At the end of a robot's slewing range, something on the turning side must strike a fixed stop. Design that piece. Datum: slewing axis, z = 0 at the underside of the turning gear case.

- The case is 420 mm across. M12 screws can pass through it on a 394 mm circle, every 18°, one of them on the piece's centreline. Its underside has two 10 mm dowel holes, 21 mm deep, at a radius of 191 mm and 27° to either side of that centreline.
- At the travel limit, either way, the stop's face is parallel to that centreline and 21 mm from it, between radii of 240 and 270 mm. Contact must come just beyond the limit.
- Fixed parts fill the room inside a radius of 180 mm, outside a radius of 295 mm, and below z = −40 mm. Between those radii only the zeroing mark, at 216 to 240 mm, rises higher, to z = −23.5 mm.
- A zeroing gauge with an M8 thread stands on the centreline at a radius of 228 mm.
- Load: the drive's peak torque, 9 kN m.
- 1,500 a year.

At a mean radius of 255 mm, 9 kN m becomes 35 kN on the side of the nose. I make the nose 40 mm wide, which leaves about 1 mm before contact at the limit, and 20 mm thick, which clears the zeroing mark by 3.5 mm and leaves room for screw heads above the other fixed parts. The lever to the neck is about 40 mm, so the stress is 1.4 kN m over 20 × 40²/6 = 5,330 mm³, or 262 MPa. S235 would yield, so the lug is milled from 42CrMo4 plate.

Behind the nose it spreads into an arc over five case screws, 3 mm clear of the fixed part inside it. Their friction, about 5 × 65 × 0.12 = 39 kN, barely covers the direct push and not the turning moment as well. Two 10 mm dowel holes at ±27° therefore share the load. Radii of 10 mm ease the neck, and the nose ends at 288 mm. The M8 thread for the gauge goes in from the top.

The part in CadQuery (millimetres):

```python
"""Stop lug. The underside of the gear case, z = 0 in the brief, is at z = 268 here."""

import math
import cadquery as cq


def polar(radius, angle):
    return (radius * math.cos(math.radians(angle)), radius * math.sin(math.radians(angle)))


def circle_of(d, count, start=0):
    return [polar(d / 2, start + 360 * k / count) for k in range(count)]


A1_LENGTH, A1_FLANGE = 120, 80
BASE_HIGH = 228
COLUMN_FOOT = BASE_HIGH + A1_LENGTH
A1_CASE_TAPS = circle_of(394, 20)
LUG_TOP, LUG_THICK, LUG_NOSE = COLUMN_FOOT - A1_FLANGE, 20, 288
LUG_HALF = [(LUG_NOSE, 20, 14), (212, 20, 10), (*polar(217, 21), 150), (*polar(213, 41), 6), polar(183, 41), (*polar(195, 20), 170)]
LUG_OUTLINE = LUG_HALF + [(x, -y, *radius) for x, y, *radius in reversed(LUG_HALF)]
LUG_SCREWS = [A1_CASE_TAPS[k] for k in range(-2, 3)]
LUG_DOWELS = [polar(191, a) for a in (-27, 27)]
A1_GAUGE = (228, 0)
GAUGE_D, GAUGE_DRILL, GAUGE_TAP = 8, 6.8, 11

lug = (
    cq.Workplane("XY", origin=(0, 0, LUG_TOP - LUG_THICK))
    .polyline([p[:2] for p in LUG_OUTLINE])
    .close()
    .extrude(LUG_THICK)
)

# a third number rounds that corner
for x, y, *radius in LUG_OUTLINE:
    if radius:
        corner = cq.selectors.NearestToPointSelector((x, y, LUG_TOP - LUG_THICK / 2))
        lug = lug.edges("|Z").edges(corner).fillet(radius[0])

# case screws
lug = lug.faces(">Z").workplane(origin=(0, 0, LUG_TOP)).pushPoints(LUG_SCREWS).hole(13)

# dowels
lug = lug.faces(">Z").workplane(origin=(0, 0, LUG_TOP)).pushPoints(LUG_DOWELS).hole(10)

# zeroing cartridge
lug = (
    lug.faces(">Z")
    .workplane(origin=(0, 0, LUG_TOP))
    .pushPoints([A1_GAUGE])
    .cboreHole(GAUGE_DRILL, GAUGE_D, GAUGE_TAP)
)

result = lug
```
